In a valve drive, an adjustable stop is clamped to a steel plate by an M4 screw with about 3 kN, and this part is the nut under the plate. The screw passes through a curved slot that covers radii of 31.5 to 36.5 mm from the shaft's axis, with teeth cut out to 37.8 mm; it stands at a radius of 34 mm and ends 5.2 mm below the plate. Under the slot lies a closed trough, 29.5 to 39 mm in radius at the plate and 5.8 mm deep, whose sides close in by 4° and whose ends lie 13° beyond the screw's last positions. With the screw loosened, the nut must follow the stop for up to 36° without turning or dropping out of reach; 20,000 a year.

No spanner reaches the nut, so its shape has to stop it from turning. It is a curved block that covers radii of 30 to 38.5 mm and fits the trough with 0.5 mm a side at the plate, and still 0.2 mm at its lower face. It is 20° long, about 12 mm, so it cannot turn in a channel 9.5 mm wide, yet it slides along it and stays 3° clear of the ends.

It bears on the plate along both edges of the slot, on about 33 mm² in all: 3,000 / 33 = 91 MPa. That calls for steel.

The thickness of 4 mm gives the M4 thread a length of one diameter, and the screw comes 1.2 mm out below, so every turn is used. The trough leaves 1.8 mm under the nut. Pressing and sintering gives the curved outline directly, at 20,000 a year, and only the thread is tapped afterwards. Zinc plating protects it.

The model, in build123d:

```python
"""Stop nut."""

from build123d import *

STOP_R = 34
NUT_RADII, NUT_ARC, NUT_T = (30, 38.5), 20, 4


def arc_band(r0, r1, a0, a1, radius=0):
    with BuildSketch() as band:
        with BuildLine():
            inner, outer = CenterArc((0, 0), r0, a0, a1 - a0), CenterArc((0, 0), r1, a0, a1 - a0)
            Line(inner @ 0, outer @ 0)
            Line(inner @ 1, outer @ 1)
        make_face()
        if radius:
            fillet(band.vertices(), radius)
    return band.sketch


with BuildPart() as nut:
    with BuildSketch():
        add(arc_band(*NUT_RADII, -NUT_ARC / 2, NUT_ARC / 2, 0.8))
    extrude(amount=NUT_T)
    with Locations((STOP_R, 0)):
        Hole(2)

result = nut.part
```
